On a tracked vehicle, an M8 bolt through the hull's 2.5 mm tail sheet pulls the track's tensioner rearward, and this piece backs up the sheet where the bolt passes, 120 a year. The bolt's axis is 29 mm from the inner face of a 6 mm side wall that meets the sheet at a right angle; the sheet stays flat to 38 mm below the axis, and a lock nut 9.2 mm tall turns against the piece from inside, the two sharing 20.5 mm between the sheet and the moving tensioner. While the track is tightened the bolt pulls with up to 1000 N, and in driving it carries nothing.

The thin tail sheet would dish under the bolt, so the pull has to reach the side wall. A flat S235 plate, laser cut and welded to both sheet and wall, is enough.

It is 58 mm square with the hole in the middle, which brings one edge exactly to the wall, 29 mm away. It also ends 29 mm below the bolt, on the flat of the sheet.

Taken as a bracket from the wall alone, where the rounded corners leave 50 mm of straight edge, 6 mm of thickness sees 1000 × 29 / (50 × 6² / 6) = 97 MPa, well below 235. With the nut it takes about 15 of the 20.5 mm, so the tensioner keeps 5 mm of air at its rear stop. The hole is 9 mm, a normal clearance for M8, and the corners are rounded 4 mm.

The model, in FreeCAD:

```python
"""Draw pad."""

import FreeCAD as App
import Part
from FreeCAD import Vector

tub_x = 245
wall_t = 6
inner_x = tub_x - wall_t
CLEAR = {3: 3.4, 4: 4.5, 5: 5.5, 6: 6.6, 8: 9, 10: 11}
draw_x = 210


def holes(shape, places, d, depth):
    for x, y in places:
        shape = shape.cut(Part.makeCylinder(d / 2, depth, Vector(x, y, 0)))
    return shape


def draw_pad(thickness):
    """Takes the draw bolt's pull from the thin tail plate to the wall."""
    side = 2 * (inner_x - draw_x)
    pad = Part.makeBox(side, side, thickness, Vector(-side / 2, -side / 2, 0))
    corners = [
        e for e in pad.Edges
        if e.BoundBox.ZLength > thickness / 2
    ]
    pad = pad.makeFillet(4, corners)
    return holes(pad, [(0, 0)], CLEAR[8], thickness)


thickness = wall_t

result = draw_pad(thickness)
Part.show(result)
```
